Design the outer cover of a plug-in surge cartridge, which people grip to pull it out. Measure from the floor of its bay, at mid-height.

- Bay: 18 mm wide, shared edge to edge with a second cartridge; 45.3 mm high at the floor; 35 mm deep. The nose passes a 46 mm high board opening and may reach 61 mm.
- Guide slots above and below the bay reach 27.2 mm from mid-height. They are 2.8 mm wide at the mouth and 2.5 mm at 18.5 mm from the floor, then narrow to 1.7 mm at 14 mm.
- Inside: a carrier 15.6 x 42.6 mm, from 2 to 43 mm, tapering 0.5° per side. It has four barbs, 5 mm wide and 0.6 mm proud, on its broad sides, 9 mm above and below mid-height and about 2.5 mm from the floor.
- Two blades, 1 mm thick, stick out at top and bottom, up to 15 mm from the floor.
- Pull up to 60 N; push 100 N.
- Live parts inside; self-extinguishing; 200,000 a year.

The shell has to stretch over barbs, so I take tough unfilled nylon in a V0 grade, injection moulded. It is a box open at the rear, 17.8 x 45 x 51 mm, which leaves 0.2 mm to its neighbour. Walls are 1 to 1.5 mm, with 0.5° of draft.

The carrier goes in from the rear until its barbs snap into four windows, each 5.5 x 2.1 mm. A strip 1.7 mm wide and 1 mm thick remains behind each window. At 60 N each strip takes 15 N over two such sections, about 4.4 MPa in shear. Bending governs: as a beam of 5.5 mm on simple supports, loaded over the barb's 5 mm, the strip sees 11 N mm on a section modulus of 0.48 mm³, about 23 MPa. Moist nylon yields at about 40 MPa, so it holds.

Slots 1.35 mm wide, open to the rear, let the shell pass over the blades. In front of them, ribs 2.3 mm wide guide the cartridge in the base. Each rib tapers to 0.7 mm over its last 2.5 mm, so it finds the slot and stays clear where that narrows.

For grip, four shallow grooves cross the nose at top and bottom. The nose's edges are bevelled by 1 mm. The outside grooves and ribs call for a split cavity.

The model, in FreeCAD:

```python
"""Blue shell. The bay's floor is at y = -9 and the nose points to -y; z = 0 is mid-height."""

import math

import FreeCAD as App
import Part
from FreeCAD import Vector

DRAFT = 0.5
SIDES = (-1, 1)
SHOULDER_Y = -44
FLOOR_Y = -9
WALL = 1.5
BLADE_T = 1
SHELL_X, SHELL_Z, FACE_Y, CROWN, BEVEL = 8.9, 22.5, -60, 0.8, 1
GUIDE_W, GUIDE_Z = 2.3, 26.9
ROOM_X, ROOM_Z, GUIDE_L = 7.9, 21.4, 18
REAR_Y = -11
BARB_Z = 9
BARB_W = 5
BLADE_Y = (-24, -12.7)

SLOPE = math.tan(math.radians(DRAFT))


def drafted(half_x, half_z, front_y):
    """A block from the floor to front_y, narrowing by the draft."""
    inset = (FLOOR_Y - front_y) * SLOPE
    x, z = half_x - inset, half_z - inset
    return Part.makeWedge(-x, front_y, -z, -half_z, -half_x,
                          x, FLOOR_Y, z, half_z, half_x)


def shell_room():
    """The inside of a shell and its two blade slots, open to the rear"""
    room = drafted(ROOM_X, ROOM_Z, FACE_Y)
    middle = (FACE_Y + FLOOR_Y) / 2
    room = room.makeFillet(0.4, [e for e in room.Edges if abs(e.CenterOfMass.y - middle) < 1])
    side = Part.Face(shell_outline(-SHELL_X)).extrude(Vector(2 * SHELL_X, 0, 0))
    room = room.common(side.translated(Vector(0, 1.4, 0)))
    slots = drafted((BLADE_T + 0.35) / 2, SHELL_Z + 1, BLADE_Y[0] - 0.05)
    return room.fuse(slots).removeSplitter()


def shell_outline(x=0, inset=0):
    """The side outline at x, moved inwards by inset."""
    corner = 1.6
    crown_r = (SHELL_Z**2 + CROWN**2) / (2 * CROWN)
    corner_z = SHELL_Z - corner
    a = math.asin(corner_z / (crown_r - corner))
    corner_y = FACE_Y + crown_r - (crown_r - corner) * math.cos(a)
    r = corner - inset

    def on_corner(side, angle):
        return Vector(x, corner_y - r * math.cos(angle), side * (corner_z + r * math.sin(angle)))

    mid = (a + math.pi / 2) / 2
    low, low_mid, low_face = [on_corner(-1, t) for t in (math.pi / 2, mid, a)]
    top, top_mid, top_face = [on_corner(1, t) for t in (math.pi / 2, mid, a)]
    rear_low = Vector(x, FLOOR_Y - inset, inset - SHELL_Z)
    rear_top = Vector(x, FLOOR_Y - inset, SHELL_Z - inset)
    lines = [
        Part.LineSegment(rear_low, low),
        Part.Arc(low, low_mid, low_face),
        Part.Arc(low_face, Vector(x, FACE_Y + inset, 0), top_face),
        Part.Arc(top_face, top_mid, top),
        Part.LineSegment(top, rear_top),
        Part.LineSegment(rear_top, rear_low),
    ]
    return Part.Wire([line.toShape() for line in lines])


nose = SHOULDER_Y + GUIDE_L

# one half, with a bevel around its outer side
bevel_x = SHELL_X - BEVEL * math.cos(math.radians(DRAFT))
half = Part.makeLoft([
    shell_outline(),
    shell_outline(bevel_x, bevel_x * SLOPE),
    shell_outline(SHELL_X, SHELL_X * SLOPE + BEVEL),
], True, True)

# square behind the bevelled nose
inset = SHELL_X * SLOPE
body = Part.makeWedge(-FLOOR_Y, 0, -SHELL_Z, inset - SHELL_Z, inset - FLOOR_Y,
                      1 - SHOULDER_Y, SHELL_X, SHELL_Z, SHELL_Z - inset, 1 - SHOULDER_Y - inset)
body.rotate(Vector(0, 0, 0), Vector(0, 0, 1), -90)
half = half.fuse(body).removeSplitter()
shell = half.fuse(half.mirror(Vector(0, 0, 0), Vector(1, 0, 0))).removeSplitter()

guide = Part.Face(Part.makePolygon([
    Vector(-GUIDE_W / 2, SHOULDER_Y + 0.2, -GUIDE_Z),
    Vector(GUIDE_W / 2, SHOULDER_Y + 0.2, -GUIDE_Z),
    Vector(GUIDE_W / 2, nose - 2.5, -GUIDE_Z),
    Vector(0.35, nose, -GUIDE_Z),  # lead-in
    Vector(-0.35, nose, -GUIDE_Z),
    Vector(-GUIDE_W / 2, nose - 2.5, -GUIDE_Z),
    Vector(-GUIDE_W / 2, SHOULDER_Y + 0.2, -GUIDE_Z),
])).extrude(Vector(0, 0, 2 * GUIDE_Z))
shell = shell.fuse(guide).removeSplitter()
shell = shell.cut(shell_room())

# windows for the carrier's barbs
window_y, window_z = WALL + 0.6, BARB_W + 0.5
for s in SIDES:
    corner = Vector(-SHELL_X, REAR_Y - WALL / 2 - window_y / 2, s * BARB_Z - window_z / 2)
    shell = shell.cut(Part.makeBox(2 * SHELL_X, window_y, window_z, corner))

# finger grooves
grips = []
for s in SIDES:
    for y in (-3, -1, 1, 3):
        for z in (-SHELL_Z - 0.3, SHELL_Z + 0.3):
            start = Vector(s * SHELL_X, FACE_Y + 7 + y, z)
            grip = Part.makeCone(0.7, 0.7 - SHELL_X * SLOPE, SHELL_X, start, Vector(-s, 0, 0))
            grip.rotate(start, Vector(1, 0, 0), 90)  # keeps the seam out of the wall
            grips.append(grip)
for grip in grips:
    shell = shell.cut(grip)

result = shell.removeSplitter()
Part.show(result)
```
